In each pole of a 15 kV indoor circuit breaker, a bell crank swings 17° at every operation to lift the moving contact, and this part is the axis on which it turns. Measured from the pole's middle plane, the crank's steel hub has a 12 mm bore and reaches 41.5 mm to each side, with a crank plate centred at 38 mm; the aluminium support's two walls stand from 42 to 52 mm, also bored 12 mm. With the contacts closed, the crank bears on the pivot with 3.9 kN downward from the contact and 1.85 kN forward from the drive rod, together √(3.9² + 1.85²) = 4.3 kN, and the blows of switching come on top. The part is live, so nothing may reach beyond 66 mm from the middle plane, and it must come out sideways once the pole is off the breaker; 450 are needed a year.

A plain pin through both walls supports the crank on each side, so each wall takes half of the 4.3 kN. The load passes from the crank plates at 38 mm to the middle of the walls at 47 mm, a lever of 9 mm. That gives 2.15 kN x 9 mm = 19 N·m, or about 115 MPa in the 11.94 mm shank. Heat-treated 42CrMo4 leaves a wide margin for the switching blows, which are still to be measured.

The shank is 0.06 mm under the 12 mm bores, so the hub turns freely and the pin slides in from the side. An 18 x 3 mm head stops it at one wall and a circlip at the other. The groove starts 104.45 mm from the head, just outside the 104 mm support, so it doesn't weaken the loaded length.

The ends reach 55 and 55.5 mm from the middle plane, well inside the 66 mm allowed for live metal.

It is turned from bar already heat treated, so no hardening follows to distort it, and then blackened.

The part in OpenSCAD (millimetres):

```openscad
// Pivot pin. The origin is under the head, 52 mm from the pole's middle plane; the shank runs toward -z.

$fn = 96;

PLAY = 0.5;  // between neighbours on a shaft or pin
RUNNING = 0.06;
CIRCLIP = [1, 11.5];  // DIN 471: thick, groove
PIN_END = 3;  // a pin beyond the face of its circlip
SUPPORT_OUT = 52;
PIN_D = 12;

grip = 2 * SUPPORT_OUT + PLAY;
head_d = 18;
head_h = 3;

// A round bar along z with both ends chamfered.
module bar(d, z0, z1, edge = 0.5) {
    rotate_extrude()
        polygon([
            [0, z0], [d / 2 - edge, z0], [d / 2, z0 + edge],
            [d / 2, z1 - edge], [d / 2 - edge, z1], [0, z1]
        ]);
}

module ring(bore, d, z0, z1) {
    rotate_extrude()
        translate([bore / 2, min(z0, z1)])
            square([(d - bore) / 2, abs(z1 - z0)]);
}

// The DIN 471 groove for a circlip that stands on z.
module clip_groove(d, z, way = 1) {
    thick = CIRCLIP[0];
    floor_d = CIRCLIP[1];
    ring(floor_d, d + 2, z - 0.05 * way, z + (thick + 0.05) * way);
}

difference() {
    union() {
        bar(PIN_D - RUNNING, -grip - PIN_END, 1);
        bar(head_d, 0, head_h, 0.4);
    }
    clip_groove(PIN_D, -grip, -1);
}
```
